Around a thruster's 76 mm propeller, this part guides the water, carries a fairing cone behind the 40 mm hub and holds the whole thruster to the vehicle, in sea water to 100 m. With z along the axis from the mouth, the blades' tips turn at z 19 to 27 and the hub ends at z 32.5; a flat panel lies 50 mm from the axis, with four M3 screws on a 19 mm diamond about z 28; the motor's four feet, 8 mm wide, reach radius 45.85 at z 2.5 to 11.5, on the panel's side and every 90° from it, and take 2.9 mm countersunk screws at z 7; and a glued bell-mouth ring, 97 mm across, closes the front, seating at z 2 outside and at z 14 on radii 39.4 to 41.7. Thrust is 53 N either way and torque 0.6 N m at most; 3,600 are made a year.

Thrust acts 50 mm from the panel, so the 19 mm screw pattern sees 53 x 50/19 = 140 N on its worst screw. Stainless inserts, 4 mm across and 5.7 long, are melted into a thick pad, cored out between them; the load is 2 MPa on their surface.

At 3,600 a year the duct is moulded, in UV-stabilised polycarbonate. A solid foil would be about 9 mm thick and would sink and warp. So it is hollow, with walls of 2 to 3 mm, open at the front for the core until the ring closes it. The hollow floods through the joints, and two 2 mm holes beside the pad let its air out, so depth can't crush it.

The throat narrows to 78 mm, which leaves the blades about 1.2 mm. Behind the hub a hollow cone runs to z 68 on four vanes, set at 45° to the pad. A 2 mm hole at its tip vents it. Four slides form the outside, with the pad and the screw seats.

The part in build123d (millimetres):

```python
"""Duct."""

import math
from types import SimpleNamespace as Sizes
from build123d import *

DRAFT = 1
SHUT_DRAFT = 3
DUCT_L, DUCT_R, THROAT_R = 45, 48.5, 39
LIP_Z, JOINT_Z, WAIST_Z = 2, 14, 35.5  # the foil is hollow and floods; the inlet ring closes it, on its outer and on its inner wall
LIP_SEAT_R = 46
JOINT_R = (39.4, 41.7)
GATE_RELIEF = (1, 4.5, 2.8)  # in the outer wall, for what is left of the moulding gate on the motor's foot there
DUCT_HOLLOW = Sizes(knee=(45.8, 13), belly=(45.1, 27), outer=(43.4, 39), inner=(42.2, 39), vent=2, vent_at=(17, 36))  # its air leaves beside the pad
RIM = Sizes(bore=42.6, r=46, width=3, neck=45.2, edge=0.6)  # the bead round the outlet
PAD_X, PAD_Z, PAD_SPAN, PAD_R, PAD_TONGUE = 50, 28, 19, 14, 13
PAD_FOOT = [(4, JOINT_Z), (10.5, 18, 8), (13.5, 25, 12), (PAD_R, DUCT_L)]  # under it the foil is filled
PAD_CROSS, PAD_FLOOR = (24, 3.8), 41.5  # and cored out between the inserts
INSERT_D = 4
INSERT_HOLE = 7
HUB_R = 20
TAIL_Z = 34
TIP_Z = 68
CONE_WALL, CONE_VENT = 2.5, 2
DUCT_SCREW_Z = 7
DUCT_SCREW_SINK = 0.3
DUCT_SCREW_HOLE = 3.2
VANE = [(HUB_R - 5, 13, 7), (HUB_R + 3, 7.5, 3.2), (THROAT_R + 4.5, 7.5, 3.2)]  # radius, chord behind the waist, thickness: each vane blends into the tail cone
CONE_SEAM = (19.6, 41, 0.3)  # radius, place, step
UP, DOWN = (Align.CENTER, Align.CENTER, Align.MIN), (Align.CENTER, Align.CENTER, Align.MAX)


def polar(radius, angle):
    return radius * math.cos(math.radians(angle)), radius * math.sin(math.radians(angle))


def mirrored(half, axis="x"):
    """A whole outline from its half; the other half lies at -x or -y."""
    return half + [(-x, y, *r) if axis == "x" else (x, -y, *r) for x, y, *r in reversed(half)]


def outline(corners):
    """A face through corners (x, y, radius)."""
    spans = []
    for before, (x, y, *radius), after in zip(corners[-1:] + corners[:-1], corners, corners[1:] + corners[:1]):
        corner, r = Vector(x, y), sum(radius)
        a, b = ((Vector(*p[:2]) - corner).normalized() for p in (before, after))
        half = math.radians(a.get_angle(b)) / 2
        spans.append((corner + a * (r / math.tan(half)), corner + (a + b).normalized() * (r / math.sin(half) - r), corner + b * (r / math.tan(half))) if r else (corner,))
    edges = []
    for span, following in zip(spans, spans[1:] + spans[:1]):
        edges += [Edge.make_three_point_arc(*span)] if len(span) > 1 else []
        edges.append(Edge.make_line(span[-1], following[0]))
    face = Face(Wire(edges))
    return face if face.normal_at().Z > 0 else -face


def turned(profile):
    """The section (radius, z) of a round piece, ready to revolve about z."""
    return Plane.XZ * outline(profile)


def lean(height, angle=DRAFT):
    return height * math.tan(math.radians(angle))


def pad_holes(x, y, angle=0):
    return [(x + dx, y + dy) for dx, dy in (polar(PAD_SPAN / 2, angle + 90 * k) for k in range(4))]


def ogive(radius, base, tip, slope=SHUT_DRAFT):
    """The section of a pointed cone, ready to revolve."""
    with BuildSketch(Plane.XZ) as section:
        with BuildLine():
            TangentArc((radius, base), (0.6, tip), tangent=(-lean(1, slope), math.copysign(1, tip - base)))
            Polyline((0.6, tip), (0, tip), (0, base), (radius, base))
        make_face()
    return section.sketch


def strut(radius, z, nose, chord, thickness):
    """The section of a vane at that radius: thickest at z, with a round nose before it and a tapered tail."""
    half, tail = thickness / 2, 0.7 * thickness / 2
    return Plane.YZ.offset(radius) * outline(mirrored([(0.8 * half, z - nose, min(0.8 * half, nose)), (half, z), (tail, z + chord, 0.95 * tail)]))


def duct_screw_x(k):
    return (PAD_X if k == 0 else DUCT_R) - DUCT_SCREW_SINK


DUCT_SCREWS = [Plane((*polar(duct_screw_x(k), 90 * k), DUCT_SCREW_Z), z_dir=(*polar(1, 90 * k), 0)) for k in range(4)]
DUCT_VENTS = [Plane((THROAT_R + 0.5, side * DUCT_HOLLOW.vent_at[0], DUCT_HOLLOW.vent_at[1]), z_dir=(1, 0, 0)) for side in (-1, 1)]


def duct_hollow():
    h = DUCT_HOLLOW
    with BuildPart() as hollow:
        with BuildSketch(Plane.XZ):
            with BuildLine():
                Polyline(h.inner, (JOINT_R[1], JOINT_Z), (0, JOINT_Z), (0, LIP_Z), (LIP_SEAT_R, LIP_Z), h.knee)
                ThreePointArc(h.knee, h.belly, h.outer)
                SagittaArc(h.outer, h.inner, -0.5)
            make_face()
        revolve(axis=Axis.Z)
        with Locations((LIP_SEAT_R, 0, LIP_Z)):
            Box(*GATE_RELIEF, align=UP)
        extrude(Plane.YZ * outline(mirrored(PAD_FOOT)), amount=PAD_X, mode=Mode.SUBTRACT)
    return hollow.part


r, (seam_r, seam_z, seam) = RIM, CONE_SEAM
with BuildPart() as vane:
    loft([strut(radius, WAIST_Z, WAIST_Z - TAIL_Z - 0.2, chord, thickness) for radius, chord, thickness in VANE], ruled=True)
with BuildPart() as duct:
    with BuildSketch(Plane.XZ):  # the nozzle's foil section
        with BuildLine():
            Polyline((DUCT_R, 12), (DUCT_R, LIP_Z), (JOINT_R[0], LIP_Z), (JOINT_R[0], JOINT_Z), (THROAT_R, WAIST_Z))
            TangentArc((THROAT_R, WAIST_Z), (r.bore, DUCT_L - r.edge), tangent=(lean(1, 12), 1))
            Polyline((r.bore, DUCT_L - r.edge), (r.bore + r.edge, DUCT_L), (r.r - r.edge, DUCT_L), (r.r, DUCT_L - r.edge), (r.r, DUCT_L - r.width), (r.neck, DUCT_L - r.width - 0.8))
            TangentArc((DUCT_R, 12), (r.neck, DUCT_L - r.width - 0.8), tangent=(0, 1))
        make_face()
    revolve(axis=Axis.Z)
    with BuildSketch(Plane.YZ.offset(PAD_X)):  # mounting pad, with a tongue for the screw of one of the motor's feet
        with Locations((0, PAD_Z)):
            Circle(PAD_R)
        SlotCenterPoint((0, JOINT_Z + 1), (0, LIP_Z + 0.3 + PAD_TONGUE / 2), PAD_TONGUE)
    extrude(amount=PAD_FLOOR - PAD_X + 0.5, taper=-DRAFT)
    revolve(turned([(0, TAIL_Z), (HUB_R, TAIL_Z), (HUB_R, WAIST_Z), (seam_r, seam_z), (0, seam_z)]), Axis.Z)
    revolve(ogive(seam_r - seam, seam_z, TIP_Z, 9), Axis.Z)
    with PolarLocations(0, 4, 45):
        add(vane.part)
    add(duct_hollow(), mode=Mode.SUBTRACT)
    revolve(ogive(HUB_R - CONE_WALL, TAIL_Z, TIP_Z - CONE_WALL - 1, DRAFT), Axis.Z, mode=Mode.SUBTRACT)
    with Locations((0, 0, TIP_Z)):
        Cylinder(CONE_VENT / 2, 8, align=DOWN, mode=Mode.SUBTRACT)
    with Locations(*DUCT_VENTS):
        Cylinder(DUCT_HOLLOW.vent / 2, 10, align=UP, mode=Mode.SUBTRACT)
    with Locations(*DUCT_SCREWS):
        CounterSinkHole(DUCT_SCREW_HOLE / 2, 5.6 / 2, 5, 90)
    with Locations(*[Plane((PAD_X, y, z), z_dir=(1, 0, 0)) for y, z in pad_holes(0, PAD_Z)]):
        Cylinder(INSERT_D / 2, INSERT_HOLE, align=DOWN, mode=Mode.SUBTRACT)
    with BuildSketch(Plane.YZ.offset(PAD_X)):
        with Locations((0, PAD_Z)):
            for angle in (-45, 45):
                SlotOverall(*PAD_CROSS, rotation=angle)
    extrude(amount=PAD_FLOOR - PAD_X, taper=DRAFT, mode=Mode.SUBTRACT)

result = duct.part
```
